Plugs in a drone's electronics bay must be reachable without lifting its roof. The bay is square; a removable cover closes its left side, and another its right.

Datum: middle of the floor plate's edge, top face; x along the edge, y outward, z up.

- Roof plate's underside at z = 41 mm, its edge at y = 0.
- Corner blocks with 45-degree faces at |x| = 78 + y.
- Fixing: M3 set screws through the floor at (±50, -3), tips 3 mm above it.
- A cable socket stands inside from y = -9.5 mm. Its 3 mm lead comes down from above at x = 0, 1 to 4 mm outside the roof's edge, and stays in place when the cover is removed.
- The lead needs room to bend beyond the plates' edge.
- A folded arm passes at y = 17 mm.
- Light rain must drain. 200 a year; one pattern for both sides.

The cover has to slide straight out past a lead that stays where it is. I therefore cut a 4 mm notch in its top, open toward the bay, so the cover passes round the 3 mm lead. Rain can enter there too, and a 4 mm drain lies directly below, under 13 of the 14 mm² that the notch opens outside the roof. A 2 mm drain would lie under only 3 mm², with its rim 0.2 mm above the floor's lowest line, and from a level floor most of the rain would run into the bay. The 4 mm drain reaches that line, and the floor's inner edge stands 1 mm above it, so what lands beside the drain runs back to it.

The body is a hollow swelling that stands 6 mm outside the plates, well clear of the folded arm. Its hollow reaches 4.2 mm beyond their edge, which gives the lead its bend. The front wall is 1.8 mm thick. Printing in PA12 makes such a thin curved shell without a mould.

At 40.8 mm high it slides between the plates with 0.2 mm to spare, and its inner ends are mitred to the corner blocks. Two 3.3 mm holes in its floor take the tips of the set screws. Loosening those two screws frees it. The shape is the same from either end, so one pattern serves both sides, although one side has no lead in its notch.

The model, in build123d:

```python
"""Side cover."""

import math
from build123d import *

PANEL_Y = -6
PANEL_T = 2
PANEL_H = 40.8
PANEL_HALF = 71.6
COVER_SCREWS, LEAD_NOTCH_W, LEAD_NOTCH_Y = [(50, -3), (-50, -3)], 4, 2  # set screws from below pin each side cover, which slides out for service
TOP = (Align.CENTER, Align.CENTER, Align.MAX)


def sin(a):
    return math.sin(math.radians(a))


def cos(a):
    return math.cos(math.radians(a))


def level(z):
    return Plane.XY.offset(z)


def across(y):
    """The x-z plane at y; it faces -y."""
    return Plane.XZ.offset(-y)


def rounded(points):
    """A face through corners (x, y) or (x, y, radius)."""
    spots, marks = [Vector(*p[:2]) for p in points], []
    for i, p in enumerate(points):
        here = spots[i]
        a, b = (spots[i - 1] - here).normalized(), (spots[(i + 1) % len(spots)] - here).normalized()
        r, half = p[2] if len(p) > 2 else 0, a.get_angle(b) / 2
        reach = r * cos(half) / sin(half)
        marks.append((here + a * reach, here + (a + b).normalized() * (r / sin(half) - r) if r else None, here + b * reach))
    edges = []
    for i, (start, middle, end) in enumerate(marks):
        if (start - marks[i - 1][2]).length > 1e-6:
            edges.append(Edge.make_line(marks[i - 1][2], start))
        if middle is not None:
            edges.append(Edge.make_three_point_arc(start, middle, end))
    face = Face(Wire(edges))
    return face if face.normal_at().Z > 0 else -face


def both_sides(points, axis="x"):
    """Half an outline, continued by its mirror image about that axis."""
    flip = (lambda p: (p[0], -p[1], *p[2:])) if axis == "x" else (lambda p: (-p[0], *p[1:]))
    return points + [flip(p) for p in reversed(points) if flip(p)[:2] != tuple(p[:2])]


def prism(plane, points, amount, mode=Mode.ADD, both=False):
    extrude(plane * rounded(points), amount, dir=plane.z_dir, both=both, mode=mode)


def holes(plane, spots, d, depth):
    """Round holes that go down from a plane."""
    with Locations(plane), Locations(*spots):
        Cylinder(d / 2, depth, align=TOP, mode=Mode.SUBTRACT)


def panel_wall():
    """The wall that fills one side of the bay; its ends are mitred to the corner blocks."""
    prism(level(0), both_sides([(PANEL_HALF, PANEL_Y), (PANEL_HALF - PANEL_T, PANEL_Y - PANEL_T)], "y"), PANEL_H)


def swelling(rows, mode=Mode.ADD, x=0):
    """A swelling of a panel through rows (y, half width, bottom, top, corner radius)."""
    loft([across(y) * rounded([(x - half, z0, r), (x + half, z0, r), (x + half, z1, r), (x - half, z1, r)]) for y, half, z0, z1, r in rows], ruled=True, mode=mode)


with BuildPart() as part:
    panel_wall()
    swelling([(PANEL_Y, 71, 0, PANEL_H, 1), (1, 71, 0, PANEL_H, 4), (4.5, 68, 1.5, PANEL_H - 1.5, 6), (6, 63, 5, PANEL_H - 5, 6)])
    swelling([(PANEL_Y - PANEL_T, 67, 3, PANEL_H - 2, 3), (0.5, 68, 2, PANEL_H - 2, 3), (3, 66, 3.2, PANEL_H - 3.2, 5), (4.2, 62, 6, PANEL_H - 6, 5)], Mode.SUBTRACT)  # its floor falls 1 mm from the bay to the drain
    with Locations((0, -8, PANEL_H)):
        Box(62, 8, 3, align=TOP, mode=Mode.SUBTRACT)
    with BuildSketch(level(PANEL_H)):  # it slides on past the lead, and drains below it
        SlotCenterPoint((0, PANEL_Y), (0, LEAD_NOTCH_Y), LEAD_NOTCH_W)
    extrude(amount=-6, mode=Mode.SUBTRACT)
    holes(level(6), [(0, LEAD_NOTCH_Y)], LEAD_NOTCH_W, 6)
    holes(level(3), COVER_SCREWS, 3.3, 3)

result = part.part
```
